This part is the glowing waist of a mobile robot: it spreads the light of LED strips behind it and closes the ledge at its foot. Datum: robot centre, and the top of the plate it stands on.

That plate offers M4 threads at (±290, ±200). The lower covers end just below it, on an outline of 650 x 950 mm with 105 mm corners, and the ledge should reach that outline. A ceiling plate has its underside 62 mm up, carried by its own pillars. LED strips reach x = ±245 and y = ±394 inside.

Two lidars, 80 mm square and turned by 45 degrees, at (260, -410) and (-260, 410) look out over the ledge, so the upright wall should stand as far in as the strips allow. Separate corner pieces, removed with the lidars, close the ledge beyond x = 203, y = -353 and at the opposite corner. Behind each lidar the ledge itself ends on a slant, 41.5 mm from the lidar's centre. Shoes and carts will knock it. Volume is 200 a year.

Wall and ledge are one skin, vacuum-formed from opal polycarbonate and then routed. The material spreads light and stands knocks, and at 200 a year a forming tool is affordable.

The wall stands at x = ±250 and y = ±398, 3 mm thick, just outside the LED strips. That leaves the lidars a slot 75 mm deep along the sides. The wall leans in by 3 degrees and has 70 mm corners, so it releases from the tool and the sheet doesn't thin sharply. A 4 mm radius joins it to the ledge.

It is 61.5 mm high and ends 0.5 mm under the ceiling, so no load from above reaches it. Four 5.5 mm holes take the M4 screws with room for the plastic to expand. Two corners of the ledge are routed away for the lidars' own pieces; the wall behind them stays whole.

The model, in build123d:

```python
"""Light band."""

import math
from build123d import *

UP = (0, 0, 1)
RIGHT = (1, 0, 0)
BACK = (0, 1, 0)
SIDES = (1, -1)
CUT = Mode.SUBTRACT


def four(x, y, cx=0, cy=0):
    return [(cx + i * x, cy + j * y) for j in (-1, 1) for i in SIDES]


HALF_W, HALF_L, CORNER_R = 325, 475, 105
SILL_Z = 212
BAND_Z = 277
SEAM, SHELL, DRAFT, SHELL_EDGE_R = 0.5, 3, 3, 5.5
CEILING_T = 6
CEILING_TOP = BAND_Z + SHELL
CEILING_Z = CEILING_TOP - CEILING_T
WAIST_X, WAIST_Y, WAIST_R = 250, 398, 70
LIDAR_AT = (260, -410)
LIDAR_W = 80
LIDAR_PLAY = 1.5
SILL_CORNER_X = 203
SILL_SCREWS = four(290, 200)


def at(x=0, y=0, z=0, way=UP, turn=0):
    """A place whose z points along way."""
    return Location(Plane((x, y, z), x_dir=BACK if abs(way[0]) > 0.9 else RIGHT, z_dir=way)) * Rot(0, 0, turn)


def spots(points, z=0, way=UP, on=Location()):
    return [on * at(x, y, z, way) for x, y in points]


def pad(w, h, z0, z1, r=0, centres=((0, 0),), mode=Mode.ADD, plane=Plane.XY, turn=0):
    """Extrudes rectangles with corner radius r from z0 to z1."""
    with BuildSketch(plane.offset(z0)) as outline:
        with Locations(*centres):
            if 2 * r >= min(w, h):
                SlotOverall(max(w, h), min(w, h), rotation=turn + 90 * (h > w))
            elif r:
                RectangleRounded(w, h, r, rotation=turn)
            else:
                Rectangle(w, h, rotation=turn)
    extrude(outline.sketch, z1 - z0, dir=plane.z_dir, mode=mode)


def outline_of(corners, plane=Plane.XY):
    """A sketch through corners (u, v) or (u, v, radius)."""
    with BuildSketch(plane) as outline:
        with BuildLine():
            Polyline(*[c[:2] for c in corners], close=True)
        make_face()
        for u, v, r in (c for c in corners if len(c) > 2 and c[2]):
            fillet(outline.vertices().sort_by_distance((u, v, 0))[0], r)
    return outline.sketch


def prism(corners, z0, z1, mode=Mode.ADD, plane=Plane.XY):
    extrude(outline_of(corners, plane.offset(z0)), z1 - z0, dir=plane.z_dir, mode=mode)


def holes(places, d, depth, sink=0):
    """Holes that run down from each place, countersunk to the diameter sink."""
    with Locations(*places):
        Cylinder(d / 2, depth, align=(Align.CENTER, Align.CENTER, Align.MAX), mode=CUT)
        if sink:
            Cone(d / 2, sink / 2, (sink - d) / 2, align=(Align.CENTER, Align.CENTER, Align.MAX), mode=CUT)


def drafted(x, y, r, z0, z1, edge=0, angle=DRAFT):
    """A rounded block that leans in by its draft, with its top edge rounded."""
    with BuildPart() as p:
        pad(2 * x, 2 * y, z0, z1, r)
        draft(p.faces().filter_by(lambda f: abs(f.normal_at().Z) < 0.5), Plane.XY.offset(z0), angle)
        if edge:
            fillet(p.edges().group_by(Axis.Z)[-1], edge)
    return p.part


def plan(inset, z0, z1, mode=Mode.ADD):
    """The base's outline, set in all round."""
    pad(2 * (HALF_W - inset), 2 * (HALF_L - inset), z0, z1, CORNER_R - inset, mode=mode)


def waist(inset, top, reach):
    """The light band's upper face, or with inset its underside: a sill that rises into the waist wall."""
    sill = SHELL - inset
    with BuildPart() as p:
        add(drafted(WAIST_X - inset, WAIST_Y - inset, WAIST_R - inset, 0, top, SHELL_EDGE_R))
        pad(2 * (HALF_W + reach), 2 * (HALF_L + reach), -10 - inset, sill)
        fillet(p.faces().filter_by(Plane.XY).sort_by(Axis.Z)[1].inner_wires()[0].edges(), 4 + inset)
    return p.part


def sill_notch(inset, r):
    """The corner of the sill in which the front lidar stands; it is open to the nose and to the side."""
    diagonal = LIDAR_AT[0] - LIDAR_AT[1] - (LIDAR_W / 2 + LIDAR_PLAY - inset) * math.sqrt(2)
    x, y = SILL_CORNER_X + inset, HALF_W - HALF_L - SILL_CORNER_X - inset
    return [(x, -HALF_L - 10), (x, x - diagonal, r), (y + diagonal, y, r), (HALF_W + 10, y), (HALF_W + 10, -HALF_L - 10)]


height = CEILING_Z - SILL_Z - SEAM
with BuildPart() as p:
    add(waist(0, height + 10, 10))
    add(waist(SHELL, height + 20, 20), mode=CUT)
    plan(0, -1, height, Mode.INTERSECT)
    for s in SIDES:
        prism([(s * x, s * y, *r) for x, y, *r in sill_notch(0, 8)], 0, SHELL + 1, CUT)
    holes(spots(SILL_SCREWS, SHELL), 5.5, SHELL)

result = p.part
```
